Left wall of a small teaching robot's body, 300 a year, for indoor use. It carries 50 N from the top. x runs rearwards from the axle, y up from the base; depths count outwards from the wall's inner face.

- Base below: M4 screws at x ±85, a 4 mm dowel at x 68 reaching 8 up, all 5 deep.
- Cover, 5 thick, 4 deep, 3 inside the wall's edge. That edge stands at x −107.5 to y 80, then leans back 33.6° to y 232; corner radii 40 and 26.
- Rear panels, 5 thick, outer face at x 104.5: the lower one 4 deep, the upper one 3.5 deep and slid in from above; wall ends at 107.5.
- Four shelves, 4 thick, 3.5 deep, slid in from behind: undersides y 62.5, 102.5, 142.5, 182.5; fronts x −86, −64, −12, 1.
- Sheet may be 8 % over thickness.
- A motor, 30 across, passes through, centred on x 0, y 25.5. Its bracket, 44 wide with a round top about the same centre, begins 10.5 deep.
- Sensor outside: M3 at x −88.5 and −51.5, y 33.5; lead at x −77, y 16.

The 50 N hardly matters to a wall this size; the joints set its thickness. An M4 insert is 5 mm across and sits in the lower edge, so I take 10 mm acrylic, which leaves 2.45 mm on each side of its 5.1 mm hole. The inserts are 12 long, and they and the dowel stand clear of the cover's and rear panels' grooves.

The plate is routed, since the grooves go only part way through. They are 4 deep and leave 6 mm of wall. Each is 0.6 wider than its sheet, which takes 5 mm sheet at 5.4. A 0.8 chamfer runs along the grooves, and the shelf grooves also flare at the rear, so that shelves find their way in.

A notch 48 wide with a round top clears the motor bracket by 2 mm all round, since 10 mm sheet that is 8 % over would reach past the bracket's face. The sensor's screw holes are 3.6, and its lead gets a 7 mm hole.

The model, in build123d:

```python
"""Left side. x runs to the rear, y up; the grooved inner face is z = 0."""

import math
from build123d import *

PANEL_HOLE = 3.6  # M3 hole in the body's acrylic
INSERT_D, GLUE_PLAY = {3: 4, 4: 5}, 0.1  # knurled brass inserts; the body's two-part cement fills their knurl, since heat or force would craze the acrylic
BASE_T = 10
BASE_Z = 14.5
DECK_Z = BASE_Z + BASE_T
BODY_L = 215
BODY_H = 232
SIDE_T = 10
KNEE_H, SLOPE, KNEE_R, BROW_R = 80, 33.6, 40, 26
GROOVE_DEPTH, GROOVE_PLAY = 4, 0.6  # the play takes sheet that is 8 % over its thickness
LEAD_IN = 0.8  # chamfer along the grooves, and flare at the mouths of the shelves' grooves
INSET, PANEL_T = 3, 5  # cover and rear panels lie this far inside the plates' edges
SIDE_SCREW_Y, SIDE_INSERT_L = 85, 12
DOWEL_Y, DOWEL_D, DOWEL_L = 68, 4, 16  # ISO 2338, one in each plate's lower edge
REAR_Y = BODY_L / 2 - INSET  # outer face of the rear panels
DOOR_Y = REAR_Y - PANEL_T / 2
SHELF_T, SHELF_H, SHELF_PITCH = 4, 62.5, 40
SHELF_FRONTS = (-86, -64, -12, 1)
SHELF_Z = [DECK_Z + SHELF_H + k * SHELF_PITCH for k in range(4)]
WHEEL_D = 100
AXLE_Z = WHEEL_D / 2
AXLE_H = AXLE_Z - DECK_Z
MOUNT_W = 44
NOTCH_W = MOUNT_W + 4  # the side plates' motor notch clears the bracket all round, so that a thick plate may stand out past it
RANGER_PITCH = 37
SIDE_RANGER_Y, SIDE_RANGER_H, SIDE_LEAD_AT, SIDE_LEAD_HOLE = -70, 33.5, (-77, 16), 7
UP = (Align.CENTER, Align.CENTER, Align.MIN)


def rounded_polygon(corners):
    """A sketch through corners (x, y) or (x, y, radius)."""
    with BuildSketch(mode=Mode.PRIVATE) as shape:
        with BuildLine():
            Polyline(*[c[:2] for c in corners], close=True)
        make_face()
        for x, y, radius in (c for c in corners if len(c) == 3):
            fillet(shape.vertices().sort_by_distance((x, y, 0))[0], radius)
    return shape.sketch


DOWEL_HOLE = DOWEL_D + GLUE_PLAY
EDGE_HOLES = [(y, INSERT_D[4] + GLUE_PLAY, SIDE_INSERT_L) for y in (-SIDE_SCREW_Y, SIDE_SCREW_Y)] + [(DOWEL_Y, DOWEL_HOLE, DOWEL_L / 2)]  # place, across, deep
SIDE_RANGER_HOLES = [(SIDE_RANGER_Y + i * RANGER_PITCH / 2, SIDE_RANGER_H) for i in (-1, 1)]


def front_line(inset, foot, end):
    """The body's front and top, that far inside the side plates' edge, from the height foot to the place end."""
    knee_y, run = -BODY_L / 2, (BODY_H - KNEE_H) * math.tan(math.radians(SLOPE))
    return [(knee_y + inset, foot),
            (knee_y + inset, KNEE_H - inset * math.tan(math.radians(SLOPE / 2)), KNEE_R - inset),
            (knee_y + run + inset * math.tan(math.radians(45 - SLOPE / 2)), BODY_H - inset, BROW_R - inset),
            (end, BODY_H - inset)]


def front_band(outer, inner, foot, end):
    return rounded_polygon(front_line(inner, foot, end) + front_line(outer, foot, end)[::-1])


def side_outline():
    plate = rounded_polygon([(BODY_L / 2, 0)] + front_line(0, 0, BODY_L / 2)[::-1])
    with BuildSketch() as outline:
        add(plate)
        SlotCenterToCenter(2 * AXLE_H, NOTCH_W, rotation=90, mode=Mode.SUBTRACT)
    return outline.sketch


def side_grooves():
    """By name; each runs out over the plate's edge. A shelf lies on its groove's lower flank."""
    out, half, lip = 4, (SHELF_T + GROOVE_PLAY) / 2, REAR_Y + GROOVE_PLAY / 2
    grooves = {"the rear panels": Pos(DOOR_Y, BODY_H / 2) * Rectangle(PANEL_T + GROOVE_PLAY, BODY_H + 2 * out),
               "the cover": front_band(INSET - GROOVE_PLAY / 2, INSET + PANEL_T + GROOVE_PLAY / 2, -out, REAR_Y)}
    flank = [(lip, half), (BODY_L / 2, half + LEAD_IN), (BODY_L / 2 + out, half + LEAD_IN)]
    for level, (front, z) in enumerate(zip(SHELF_FRONTS, SHELF_Z), 1):
        with BuildSketch() as groove:
            with BuildLine():
                Polyline((front, half), *flank, *[(x, -y) for x, y in flank[::-1]], (front, -half))
                CenterArc((front, 0), half, 90, 180)
            make_face()
        grooves[f"shelf {level}"] = Pos(0, z - DECK_Z + half) * groove.sketch
    return grooves


outline, grooves = side_outline(), side_grooves()
with BuildPart() as side:
    extrude(outline, amount=SIDE_T)
    for groove in grooves.values():
        extrude(groove, amount=GROOVE_DEPTH, dir=(0, 0, 1), mode=Mode.SUBTRACT)
        with BuildPart(mode=Mode.SUBTRACT) as lead_in:
            with BuildSketch():
                add(groove)
                offset(amount=LEAD_IN, kind=Kind.INTERSECTION)
            extrude(amount=LEAD_IN, both=True)
            chamfer(lead_in.edges().group_by(Axis.Z)[-1], LEAD_IN)
    with BuildSketch():
        with Locations(*SIDE_RANGER_HOLES):
            Circle(PANEL_HOLE / 2)
        with Locations(SIDE_LEAD_AT):
            Circle(SIDE_LEAD_HOLE / 2)
    extrude(amount=SIDE_T, mode=Mode.SUBTRACT)
    for y, d, depth in EDGE_HOLES:
        with Locations(Location((y, 0, SIDE_T / 2), (-90, 0, 0))):
            Cylinder(d / 2, depth, align=UP, mode=Mode.SUBTRACT)

result = side.part
```
